The upper cover of a round cleaning robot carries its glass top and guides its bumper. Positions are in mm from the robot's centre at floor level, nose toward -y.

- Glass: 292.4 diameter, 3 thick, upper face at z 76.
- Eight chassis posts end at z 59.3, each with a seat 6.6 wide sunk to z 58.2 and a 3.3 hole open from below: (±60.5, -115), (±65, -31), (±142.5, 31), (±114, 92).
- Bumper tabs at z 64 to 66.5 slide 4 mm back at (±40, -135) and (±143, -14). The front two stop a 3.7 kg robot at 0.3 m/s; the side ones have longer slots. A screw with a 14 washer, at z 63.7, holds each tab up.
- A water tank 206 wide, 64.3 high, slides in from the rear. Its latch springs up to z 67.9 behind the cover's rear wall, which holds it. A splash roof, z 65 to 67, is welded under the cover's ribs there.
- Tyres reach z 70 at x ±100 to ±119, y 7.
- Two 17 mm buttons at (±13, -72); a camera looks up at (0, -10). Its board, upper face at z 61.2, hangs on screws at (-9.5, -0.5) and (9.5, -19.5).
- The cover also keeps down two drop switches, tops at z 58.9, at (±116.4, -36.1), and two side panels, tops at z 62, at (±140, 68). A block of sprung contacts, top at z 57, leans forward on it at (-92, 45).
- Radius at most 150 ahead, where the bumper moves, and 160 behind.
- Knocks and splashes; 100,000 a year.

One large piece with many bosses and frequent knocks points to injection-moulded PC-ABS. The glass fixes the deck at z 73. I make it 2.8 mm thick, so its underside is at 70.2. That is only 0.2 mm above the tyres, so pockets over them reach up to 71.2 and leave 1.8 mm of plastic.

Glass and plastic expand differently, so the deck has a ring groove, 12 mm wide and 0.8 mm deep, for an elastic adhesive.

Eight bosses, 6.2 mm across with 2.3 mm pilot holes, stand on the chassis posts and take thread-forming screws from below. Four bosses of 6 mm guide the bumper tabs. They end at z 63.7, and ribs above the tabs end at 66.7, which leaves a 2.5 mm tab 0.5 mm of play. The front two take a head-on hit alone. All four are only 6.5 mm long, which keeps the bending from a hit small; they still need an impact test.

No post can stand in the tank's bay, so crossed ribs 1.5 mm thick stiffen the deck there. The rear opening ends at z 65.3.

CAD program (FreeCAD, mm):

```python
"""Top shell."""

import math
import FreeCAD as App
import Part
from FreeCAD import Vector

WALL = 2.5
DRAFT = 0.5
LEAN = math.tan(math.radians(DRAFT))
SMALL_DRAFT = 1  # on the walls of the adhesive's groove
PILOT_S = 1.75
BOSS_S = 5.2
PILOT_L = 2.3
BOSS_L = 6.2
HEIGHT = 76
BODY_R = 160
WING_TOP = 62
CEILING = 70.2
RIB = 1.6
STEP, STEP_ANGLE = (137, 8), 30  # where the wings begin
POSTS = [(s * x, y) for x, y in ((60.5, -115), (65, -31), (142.5, 31), (114, 92)) for s in (-1, 1)]
POST_TOP = 58.2
PANEL_ANGLE = 116
PANEL_R = 155.4
TOP_R, GLASS_R, GLASS_T, GLASS_ROOM, SHOULDER_Z, SKIRT_Z = 150, 146.2, 3, 1.1, 75, 68
DECK = HEIGHT - GLASS_T
GLUE_R, GLUE_T = (125, 137), 0.8  # the bed of the glass's elastic adhesive
LINER_Z, OPENING_TOP = (65, 67), 65.3
BUTTONS = [(-13, -72), (13, -72)]
BUTTON_D = 17
CAMERA, CAMERA_Z, CAMERA_HOLES, WINDOW_D = (0, -10), 60, [(-9.5, 9.5), (9.5, -9.5)], 30
GUIDES, GUIDE_D, TAB_Z = [(-40, -135), (40, -135), (-143, -14), (143, -14)], 6, (64, 66.5)
WHEEL_STAGES = [(0.5, 12, 26), (0.5, 12, 34), (0.6, 12, 36), (0.7, 12, 33)]  # the drive wheel's gears: module and teeth; they set the tyres' place
TYRE_D = 70
PIVOT_Y = -44.3
PIVOT_Z = 30
ARM_L = sum(m * (a + b) / 2 for m, a, b in WHEEL_STAGES)
ARM_ANGLE = math.degrees(math.asin((TYRE_D / 2 - PIVOT_Z) / ARM_L))
AXLE_Y = PIVOT_Y + ARM_L * math.cos(math.radians(ARM_ANGLE))
WELL_X = (97.5, 121)
ARM_BAY_ROOF = 50.6
DROP_SWITCH = (116.4, -36.1)
TANK_Y = 52.4
LID_X = 103
CONTACT_X = -92
CONTACT_Z = (29, 37, 45, 53)
BLOCK_Y, BLOCK_RIB, BLOCK_LEAD = 45, 7, 1  # the back of the bay's contact block, and the rib of the top shell that it leans on
BAY_ROOF_TOP = ARM_BAY_ROOF + WALL
ORIGIN, UP = Vector(0, 0, 0), Vector(0, 0, 1)


def rect(x0, x1, y0, y1):
    """The corners of a rectangle, counterclockwise."""
    x0, x1 = sorted((x0, x1))
    y0, y1 = sorted((y0, y1))
    return [(x0, y0), (x1, y0), (x1, y1), (x0, y1)]


def prism(corners, start, end, slope=DRAFT):
    """A counterclockwise polygon extruded from one level to another; it narrows on the way by its draft."""
    inset = abs(end - start) * math.tan(math.radians(slope))
    near = [Vector(x, y, start) for x, y in corners]
    count = len(near)
    normals = []
    for i in range(count):
        side = near[(i + 1) % count] - near[i]
        normals.append(Vector(-side.y / side.Length, side.x / side.Length, 0))
    far = []
    for i in range(count):
        a, b = normals[i - 1], normals[i]
        far.append(near[i] + (a + b) * (inset / (1 + a.dot(b))) + Vector(0, 0, end - start))
    loops = [near[::-1], far]
    for i in range(count):
        j = (i + 1) % count
        loops.append([near[i], near[j], far[j], far[i]])
    faces = [Part.Face(Part.makePolygon(loop + [loop[0]])) for loop in loops]
    return Part.Solid(Part.Shell(faces))


def peg(d, centre, start, end, slope=DRAFT):
    """A round prism; it narrows on the way from start to end."""
    near = d / 2
    far = near - abs(end - start) * math.tan(math.radians(slope))
    low, high = (near, far) if end > start else (far, near)
    return Part.makeCone(low, high, abs(end - start), Vector(centre[0], centre[1], min(start, end)))


def spun(corners, seam):
    """A profile of (radius, z) revolved about the Z axis, with its seam at an angle from +x."""
    points = [Vector(r, 0, z) for r, z in corners]
    face = Part.Face(Part.makePolygon(points + [points[0]]))
    return face.revolve(ORIGIN, UP, 360).rotated(ORIGIN, UP, seam)


def ahead_of(point, back=0):
    """The plan ahead of two lines that slant back and outward through a point and its mirror image."""
    x, y = point[0], point[1] + back
    (x0, y0), (x1, y1) = [(x + d, y + d * math.tan(math.radians(STEP_ANGLE))) for d in (STEP[0] - x - 12, 60)]
    return [(-x1, -220), (x1, -220), (x1, y1), (x0, y0), (-x0, y0), (-x1, y1)]


def cap(inset=0):
    """The top shell's outside as one solid; with an inset, the room that lies so far inside it."""
    bottom, top = WING_TOP - inset, SHOULDER_Z - inset
    r = BODY_R - 0.3 - inset
    # the seam is at the nose, where the wings are cut away
    wings = spun([
        (0, bottom),
        (r, bottom),
        (r - LEAN * (top - bottom), top),
        (TOP_R - 2.6 + inset, top),
        (TOP_R - 2.7 + inset, DECK - 0.1 - inset),
        (0, DECK - 0.1 - inset),
    ], -90)
    rim = [e for e in wings.Edges
           if isinstance(e.Curve, Part.Circle) and e.Curve.Radius > BODY_R - 5 and abs(e.CenterOfMass.z - top) < 0.01]
    wings = wings.makeFillet(4.5 - inset, rim)
    wings = wings.cut(prism(ahead_of(STEP, 0.4 + inset * 1.15), WING_TOP - 3, 80, -DRAFT))
    wings = wings.cut(Part.makeCylinder(TOP_R - 2.5 - inset, 30, Vector(0, 0, 50)))

    if inset:
        profile = [(0, bottom), (TOP_R - inset, bottom), (TOP_R - inset - 0.1, DECK - inset), (0, DECK - inset)]
    else:
        profile = [
            (0, SKIRT_Z),
            (TOP_R, SKIRT_Z),
            (TOP_R - 0.1, HEIGHT - 0.6),
            (TOP_R - 0.9, HEIGHT),
            (GLASS_R + GLASS_ROOM, HEIGHT),
            (GLASS_R + GLASS_ROOM, DECK),
            (0, DECK),
        ]
    # the seam is inside the rib at x = 16
    body = spun(profile, math.degrees(math.acos(16 / (TOP_R - inset))))
    return body.fuse(wings).removeSplitter()


def make_top_shell():
    inset = DECK - CEILING

    ribs = []
    for x in (-80, -48, -16, 16, 48, 80):
        ribs.append(prism(rect(x - 0.8, x + 0.8, TANK_Y, 160), SHOULDER_Z, LINER_Z[1]))
    for y in (TANK_Y + 0.7, 80, 106, 132):
        ribs.append(prism(rect(-LID_X + 2, LID_X - 2, y - 0.8, y + 0.8), SHOULDER_Z, LINER_Z[1]))
    for s in (-1, 1):
        ribs.append(prism(rect(s * (LID_X - 2.7), s * (LID_X - 1.3), TANK_Y - 1, 130), SHOULDER_Z, LINER_Z[1]))
        ribs.append(prism(rect(s * 49.3, s * 50.7, -150, TANK_Y + 0.5), SHOULDER_Z, SKIRT_Z + 0.3))
        panel_rib = prism(rect(-0.7, 0.7, -PANEL_R - 5, -PANEL_R + 6), SHOULDER_Z, WING_TOP + 0.1)
        ribs.append(panel_rib.rotated(ORIGIN, UP, s * PANEL_ANGLE))
    for _, y in POSTS[0:4:2]:
        ribs.append(prism(rect(-150, 150, y - 0.7, y + 0.7), SHOULDER_Z, SKIRT_Z + 0.3))
    ribs = ribs[0].multiFuse(ribs[1:]).removeSplitter().common(cap(1))

    shell = cap().cut(cap(inset))
    shell = shell.cut(Part.makeBox(2 * LID_X + 1, 70, OPENING_TOP - 60, Vector(-LID_X - 0.5, 100, 60)))
    shell = shell.fuse(ribs).removeSplitter()

    top = CEILING + 0.5
    camera_posts = [(CAMERA[0] + x, CAMERA[1] + y) for x, y in CAMERA_HOLES]
    pads = [peg(BOSS_L, p, POST_TOP, top, -DRAFT) for p in POSTS]
    pads += [peg(GUIDE_D, p, TAB_Z[0] - 0.3, top, -DRAFT) for p in GUIDES]
    pads += [peg(BOSS_S, p, CAMERA_Z + 1.2, top, -DRAFT) for p in camera_posts]
    for x, y in GUIDES:  # the bumper's tabs slide under these
        pads.append(prism(rect(x - math.copysign(9, x), x + math.copysign(6, x), y - 0.7, y + 0.7), top, TAB_Z[1] + 0.2))
    # turned so that the seam is inside a camera boss
    pads.append(peg(WINDOW_D - 8, CAMERA, top, CEILING - 3).rotated(Vector(CAMERA[0], CAMERA[1], 0), UP, -45))
    for s in (-1, 1):
        pads.append(peg(3, (s * DROP_SWITCH[0], DROP_SWITCH[1]), top, BAY_ROOF_TOP + 6.1))  # they keep the drop switches on their pegs
    pads.append(prism(rect(CONTACT_X - RIB / 2, CONTACT_X + RIB / 2, BLOCK_Y - BLOCK_RIB, BLOCK_Y), top, CONTACT_Z[-1]))  # it backs the bay's contacts against their springs
    shell = shell.multiFuse(pads).removeSplitter()

    # the lead-in at the foot of the contacts' rib
    z = CONTACT_Z[-1]
    y = BLOCK_Y - LEAN * (top - z)
    run = BLOCK_LEAD * (1 + LEAN)
    x = CONTACT_X - RIB
    corners = [
        Vector(x, y - BLOCK_LEAD - run, z - BLOCK_LEAD),
        Vector(x, y - BLOCK_LEAD + 2 * run, z - BLOCK_LEAD),
        Vector(x, y - BLOCK_LEAD + 2 * run, z + 2 * BLOCK_LEAD),
    ]
    lead = Part.Face(Part.makePolygon(corners + [corners[0]])).extrude(Vector(2 * RIB, 0, 0))
    shell = shell.cut(lead)

    holes = [peg(PILOT_L, p, POST_TOP, CEILING) for p in POSTS]
    holes += [peg(PILOT_L, p, TAB_Z[0] - 0.3, CEILING + 1.2) for p in GUIDES]
    holes += [peg(PILOT_S, p, CAMERA_Z + 1.2, CEILING) for p in camera_posts]
    for x, y in BUTTONS:
        holes.append(Part.makeCylinder((BUTTON_D + 0.5) / 2, HEIGHT - CEILING + 0.1, Vector(x, y, CEILING - 0.1)))
    holes.append(Part.makeCylinder((WINDOW_D - 11.5) / 2, DECK - CEILING + 3, Vector(CAMERA[0], CAMERA[1], CEILING - 3)))
    for k in (-1, 1):
        x = min(k * WELL_X[0], k * WELL_X[1])
        well = Part.makeBox(WELL_X[1] - WELL_X[0], 24, TYRE_D + 1.2 - (CEILING - 0.1), Vector(x, AXLE_Y - 12, CEILING - 0.1))
        upright = [e for e in well.Edges if e.BoundBox.ZLength > 1]
        holes.append(well.makeFillet(2, upright))
    groove = peg(2 * GLUE_R[1], (0, 0), DECK, DECK - GLUE_T, SMALL_DRAFT)
    holes.append(groove.cut(peg(2 * GLUE_R[0], (0, 0), DECK, DECK - GLUE_T, -SMALL_DRAFT)))
    return shell.cut(holes).removeSplitter()


result = make_top_shell()
Part.show(result)
```
